We need the hinge body for the lower bend of a robot trunk: it swings between the cheeks of a fork and carries the link above. One a year.

Take x along the bending axis from the fork's middle, and z toward the link. The cheeks' inner faces are cast with draft: they lie at x = ±79 half way out, and at ±78.3 at y = 0. The fork's floor is 73 mm below the axis. The drive is a 116 mm cylinder with its output face at x = 78. Its rear face, at x = −39.5, has six M5 threads on a 100 mm circle, the first 30° from z, and a 71 mm brake continues to −76.5. A support bearing, 116 outside and 8 wide, sits at the −x end.

The link's foot is at z = 86, with a 92 mm spigot 2 mm long and eight M6 on a 118 mm circle, the first 22.5° from x. Cables, a 10 mm bundle, come in through the bearing and leave into the link at x = −54.5. Peak torque is 232 N m.

Two round bodies meet here at right angles, with a passage between them. I cast it in A356 round a core and bore it from both ends.

The drum is 140 mm across and 154 long, which leaves 1.3 mm to each cheek at y = 0, where the draft brings it nearest, and 3 mm to the fork's floor. The wall round the drive is 12 mm. An 8 mm web takes the drive's rear face: 232 N m at 50 mm radius is 4.6 kN, or 0.8 kN for each of six M5. Its 84 mm hole passes the brake.

Between web and bearing is a cable room 21.5 mm long. A 13.5 mm hole leads from it up to the link.

The neck is 104 mm and widens to a 134 mm flange, 10 mm thick, on two 6 mm ribs. Bending loads each M6 with 4 × 232 / (8 × 0.118) = 1 kN.

The part in CadQuery (millimetres):

```python
"""Lower barrel."""

import math
import cadquery as cq

BOND_GAP = 0.05
LEAD_IN = 0.5
DRAFT, BLEND = math.tan(math.radians(1.1)), 3  # of sand castings
RING_LAND = 2.5
SPIGOT_T = 2
DUCT_WALL, GROOVE = 4, 0.6

# The drive in the barrel
DRIVE_D = 116
REAR_Z = 117.5
TIE_CIRCLE, TIE_CLEAR = 100, 5.5

RING_D, RING_T = 116, 8
D, HALF, OUTPUT = 140, 77, 78
WEB, WEB_BORE = 8, 84
NECK, FLANGE, Z, PILOT = 104, 134, (76, 86), 92
SEAM, SEAM_END = 39, 34
RIBS, RIB = (-15, 15), 6
WAY, WAY_X = 13.5, -54.5
CIRCLE, SCREW = 118, 6


def polar(radius, angle):
    return radius * math.cos(math.radians(angle)), radius * math.sin(math.radians(angle))


def seat(d, mouth, floor):
    """A bore along x with a lead-in at its mouth."""
    lead = math.copysign(LEAD_IN, floor - mouth)
    return (
        cq.Workplane("XZ")
        .polyline([(mouth, 0), (mouth, d / 2 + LEAD_IN), (mouth + lead, d / 2), (floor, d / 2), (floor, 0)])
        .close()
        .revolve(360, (0, 0, 0), (1, 0, 0))
    )


# Neck, like a belt round the pilot and the cable way
duct_r = WAY / 2 + DUCT_WALL
tangent = 180 - math.degrees(math.acos((NECK / 2 - duct_r) / -WAY_X))
neck_x, neck_y = polar(NECK / 2, tangent)
duct_x, duct_y = polar(duct_r, tangent)
neck = (
    cq.Workplane("XY")
    .moveTo(neck_x, neck_y)
    .lineTo(WAY_X + duct_x, duct_y)
    .threePointArc((WAY_X - duct_r, 0), (WAY_X + duct_x, -duct_y))
    .lineTo(neck_x, -neck_y)
    .threePointArc((NECK / 2, 0), (neck_x, neck_y))
    .close()
    .extrude(Z[1] - BLEND)
)

barrel = cq.Workplane("YZ").circle(D / 2).extrude(HALF, both=True).union(neck)
barrel = barrel.edges(cq.selectors.BoxSelector((-70, -60, 40), (60, 60, 75), boundingbox=True)).fillet(RIB)

groove = (
    cq.Workplane("XZ")
    .polyline([(SEAM, D / 2 - GROOVE), (SEAM - 2 * GROOVE, D / 2 + GROOVE), (SEAM + 2 * GROOVE, D / 2 + GROOVE)])
    .close()
    .revolve(360 - 2 * SEAM_END, (0, 0, 0), (1, 0, 0))
    .rotate((0, 0, 0), (1, 0, 0), SEAM_END)
)
barrel = barrel.cut(groove)

# Flange: its underside slopes from the parting at y = 0, and has its level half way out
more = DRAFT * FLANGE / 4
underside = (
    cq.Workplane("YZ")
    .polyline([(0, Z[0] - more), (FLANGE, Z[0] + 3 * more), (FLANGE, Z[1] + 5), (-FLANGE, Z[1] + 5), (-FLANGE, Z[0] + 3 * more)])
    .close()
    .extrude(FLANGE, both=True)
)
flange = cq.Workplane("XY").workplane(offset=Z[0] - 2).circle(FLANGE / 2).extrude(Z[1] - Z[0] + 2)
barrel = barrel.union(flange.intersect(underside))

# Ribs, drafted likewise
for x in RIBS:
    tip = math.sqrt((FLANGE / 2) ** 2 - (abs(x) + RIB) ** 2)
    low, high, more = x - RIB / 2, x + RIB / 2, DRAFT * tip / 2
    ridge = (
        cq.Workplane("XY")
        .polyline([
            (low - more, 0), (low + 3 * more, -2 * tip), (high - 3 * more, -2 * tip),
            (high + more, 0), (high - 3 * more, 2 * tip), (low + 3 * more, 2 * tip),
        ])
        .close()
        .extrude(Z[1])
    )
    rib = (
        cq.Workplane("YZ")
        .workplane(offset=low - 2)
        .polyline([(-tip, Z[0] + 1), (-0.44 * D, 0.2 * D), (0.44 * D, 0.2 * D), (tip, Z[0] + 1)])
        .close()
        .extrude(RIB + 4)
        .intersect(ridge)
    )
    barrel = barrel.union(rib)

# Pilot
barrel = barrel.cut(cq.Workplane("XY").workplane(offset=Z[1]).circle(PILOT / 2).extrude(-SPIGOT_T - 1))
barrel = barrel.faces(">Z").edges(cq.selectors.RadiusNthSelector(0)).chamfer(LEAD_IN)

# The drive's bore, the web, the cable room and the bearing seat
web = OUTPUT - REAR_Z
for d, mouth, floor in (
    (DRIVE_D, HALF, web),
    (WEB_BORE, web, web - WEB),
    (RING_D - 2 * RING_LAND, RING_T - HALF, web - WEB),
    (RING_D + 2 * BOND_GAP, -HALF, RING_T - HALF),
):
    barrel = barrel.cut(seat(d, mouth, floor))

# Cable way
barrel = barrel.cut(cq.Workplane("XY").center(WAY_X, 0).circle(WAY / 2).extrude(Z[1]))

# Clearance holes for the drive's screws
barrel = barrel.cut(
    cq.Workplane("YZ")
    .workplane(offset=web - WEB)
    .polarArray(TIE_CIRCLE / 2, 0, 360, 6)
    .circle(TIE_CLEAR / 2)
    .extrude(WEB)
)

# Threads through the flange
barrel = barrel.cut(
    cq.Workplane("XY")
    .workplane(offset=Z[1])
    .polarArray(CIRCLE / 2, 22.5, 360, 8)
    .circle(SCREW / 2)
    .extrude(-(Z[1] - Z[0] + 1))
)

result = barrel
```
